- Seals the open top of a small air distributor on an exercise glove. The joint must be airtight for life; nobody opens it again.
- The distributor is moulded in PP, 59 x 8.4 mm outside at its widest with 1.4 mm corner radii. Its draft leaves 58.9 x 8.3 mm at the rim.
- Its channel is 56.2 x 5.6 mm at the mouth, with 1 mm corner radii, and is 5.6 mm deep.
- Datum: the rim of the channel. On one glove a cover bears on this part, 1 mm above the rim; on the other the distributor is turned over and rests on it.
- Air passages open into the channel's sides around 3 mm below the rim, each under 3 mm across.
- Pressure: up to 150 kPa; suction 55 kPa.
- 40,000 a year.

Air at 0.15 MPa on 56.2 x 5.6 mm lifts the lid with 47 N. With no need to open it, a weld all round is the simplest seal, and the lid is PP because the distributor is.

It is a plate 1 mm thick with a step 0.8 mm deep, which forms a shear joint with the channel wall, and below that a lead-in 0.5 mm deep, which locates the lid. Over a perimeter of about 122 mm that is 98 mm² of weld, loaded to 0.5 MPa. Step and lead-in also stiffen the plate to 2.3 mm over the opening, and at 1.3 mm in all they stay clear of the air passages, which begin at least 1.5 mm below the rim.

The step is moulded 57 x 6.4 mm, which overlaps the wall by 0.4 mm on each side. A step that only fitted the channel would have nothing to melt, and the joint would leak. The lead-in is 56 x 5.4 mm, 0.1 mm clear of the wall on each side; a gap of 0.02 mm would be less than the moulding tolerance, and many lids wouldn't enter. The lid is pressed down as it melts, until the plate lies on the rim. Meanwhile the welding fixture holds the channel's walls from outside, or they would bow away from the step.

The plate is 58.8 x 8.2 mm, 0.05 mm inside the distributor's rim on each side. The lead-in allows a misalignment of 0.1 mm, and even then the plate stays within the distributor's widest outline. Step and lead-in taper by 2°, which leads the lid into the mouth. A flat part stepped on one side is injection-moulded in a simple two-part mould, parted at the welding face.

The model, in CadQuery:

```python
"""Distributor lid."""

import cadquery as cq

PLAY = 0.1
RAIL_L = 59
RAIL_W = 8.4
RAIL_H = 8
RAIL_WALL = 1.4
RAIL_TOP = RAIL_H / 2 - 1
MELT, WELD_H, LEAD_H = 0.4, 0.8, 0.5  # the step's overlap with the channel wall on each side; depths of the step and of its lead-in


def rounded_rect(length, width, radius):
    return cq.Sketch().rect(length, width).vertices().fillet(radius)


plate = (
    cq.Workplane("XY")
    .placeSketch(rounded_rect(RAIL_L - 2 * PLAY, RAIL_W - 2 * PLAY, 1.4))
    .extrude(RAIL_H / 2 - RAIL_TOP)
)

# the step of the shear joint, drawn as it is moulded, before welding
step = (
    cq.Workplane("XY")
    .placeSketch(rounded_rect(RAIL_L - 2 * RAIL_WALL + 2 * MELT, RAIL_W - 2 * RAIL_WALL + 2 * MELT, 1 + MELT))
    .extrude(-WELD_H, taper=2)
)

# the lead-in locates the lid in the channel
lead_in = (
    cq.Workplane("XY", origin=(0, 0, -WELD_H))
    .placeSketch(rounded_rect(RAIL_L - 2 * RAIL_WALL - 2 * PLAY, RAIL_W - 2 * RAIL_WALL - 2 * PLAY, 1 - PLAY))
    .extrude(-LEAD_H, taper=2)
)

result = plate.union(step).union(lead_in)
```
